To open a loaded clamp, the thumb presses a lever behind the handle, about 38 mm behind its 4 mm pivot pin, with 100 N. Taking the pin's centre as datum, the lever must push two steel brake plates, 20 mm wide, rearward by about 2 mm at a point 8 mm above the pin, where their front face stands 0.5 mm ahead of it; let go, it has to follow them back to a tilt of 8°. A housing wall through the points 1.6 mm behind and 7.2 mm below, and 7.6 mm behind and 12.4 mm below, can end its travel after 15°. Bosses leave 20.6 mm between them along the pin, and a light spring, 6.1 mm in diameter and 3.3 mm long, is wound round the pin, with a 9 mm leg that presses the lever the same way as the thumb, to hold it on the plates as they push it back; 100,000 a year.

The lever is a bell crank. A paddle runs back to the thumb and a short nose reaches up to the plates. Its ratio of 38 : 8 turns 100 N into about 475 N at the nose.

That force bends the nose, so its root has a radius of 1.6 mm and it is about 16 mm wide. PA6-GF30 is stiff enough and runs on the steel pin without a bush.

One outline along the pull suits a simple straight-pull mould. The hub and paddle are cored from one side, which avoids a thick lump, and the spring's leg lies in that core. A step 3.8 mm deep on the same side makes room for the coil.

A heel below the hub meets the housing wall after 15°, so a hard thumb loads the heel instead of bending the plates. The nose has a rounded tip, which slides on the plates as they tilt.

The model, in CadQuery:

```python
"""Release lever. The pin's centre is at x 212, y -28.5, z 0; x runs rearward, y up and z along the pin."""

import math

import cadquery as cq

DRAFT = 1
RIB_DRAFT = 0.6
WALL = 3.5
RUN = 0.2
LEVER_Z, LEVER_EDGE = 10, 0.6
LEVER_HEEL = [(215.4, -35), (222.5, -38.5, 1.2)]
PADDLE = [(229, -31.5, 9), (244, -35, 40), (256.5, -42, 1.2), (259, -38, 1.2), (246.5, -31.5, 40), (237, -29, 3), (235.5, -24.5, 2), (224.5, -24.5, 6)]
LEVER_NOSE = [(219.6, -28.4, 2), (213.6, -24.3, 3), (208.3, -24.3, 1.6), (213.6, -19, 1.5), (208.2, -19, 1.5), (206, -23.5, 3), (208.3, -31.5, 4.4)]  # one wide radius at its root
LEVER_CORE = [(217, -30.5), (221, -30.5, 3), (225.5, -27, 3), (233.5, -27, 1.2), (235, -30.5, 1.2), (226, -30.5, 3), (222, -35.1, 1.2), (217, -33.3)]
LEVER_PIVOT = (212, -28.5)
LEVER_PIN_D = 4
LEVER_STEP, LEVER_STEP_Z = [(204, -17), (218, -17), (218, -40), (204, -40)], -6.2


def outline(points, z, inset):
    """The wire of an outline at height z, moved inwards by the inset."""
    corners = [cq.Vector(*p[:2]) for p in points]
    following = corners[1:] + corners[:1]
    area = sum(a.cross(b).z for a, b in zip(corners, following))
    path = cq.Workplane("XY", origin=(0, 0, z))
    for i, (corner, after) in enumerate(zip(corners, following)):
        back = (corners[i - 1] - corner).normalized()
        ahead = (after - corner).normalized()
        half = back.getAngle(ahead) / 2
        middle = (back + ahead).normalized()
        # an inset makes outer corners tighter and inner corners wider
        shift = math.copysign(1, ahead.cross(back).z * area) * inset
        tip = corner + middle * (shift / math.sin(half))
        go = path.lineTo if i else path.moveTo
        if len(points[i]) == 3:
            r = points[i][2] - shift
            start = tip + back * (r / math.tan(half))
            mid = tip + middle * (r / math.sin(half) - r)
            end = tip + ahead * (r / math.tan(half))
            path = go(start.x, start.y).threePointArc((mid.x, mid.y), (end.x, end.y))
        else:
            path = go(tip.x, tip.y)
    return path.close().val()


def slab(points, z0, z1, lean=DRAFT):
    """An outline, drawn from z0 up to z1. It has its own size at the parting and narrows upwards by the draft."""
    slope = math.tan(math.radians(lean))
    wires = [outline(points, z, z * slope) for z in (z0, z1)]
    return cq.Workplane(obj=cq.Solid.makeLoft(wires, True))


# a slab to each side of the parting
lever = (
    slab(LEVER_NOSE + LEVER_HEEL[1:] + PADDLE, 0, LEVER_Z)
    .faces(">Z")
    .edges()
    .fillet(LEVER_EDGE)
)
lever = lever.union(lever.mirror("XY"))

# the pocket and the spring's step in the far side of the lever's hub
pocket = slab(LEVER_CORE, -LEVER_Z, LEVER_Z - WALL, RIB_DRAFT)
step = slab(LEVER_STEP, -LEVER_Z, LEVER_STEP_Z, RIB_DRAFT)

# the pin's hole narrows from each side to the parting
pin_r = (LEVER_PIN_D + RUN) / 2
mouth_r = pin_r + LEVER_Z * math.tan(math.radians(RIB_DRAFT))
pin = (
    cq.Workplane("XZ", origin=(*LEVER_PIVOT, 0))
    .polyline([(0, -LEVER_Z), (mouth_r, -LEVER_Z), (pin_r, 0), (mouth_r, LEVER_Z), (0, LEVER_Z)])
    .close()
    .revolve(360, (0, 0), (0, 1))
)

result = lever.cut(pocket).cut(step).cut(pin)
```
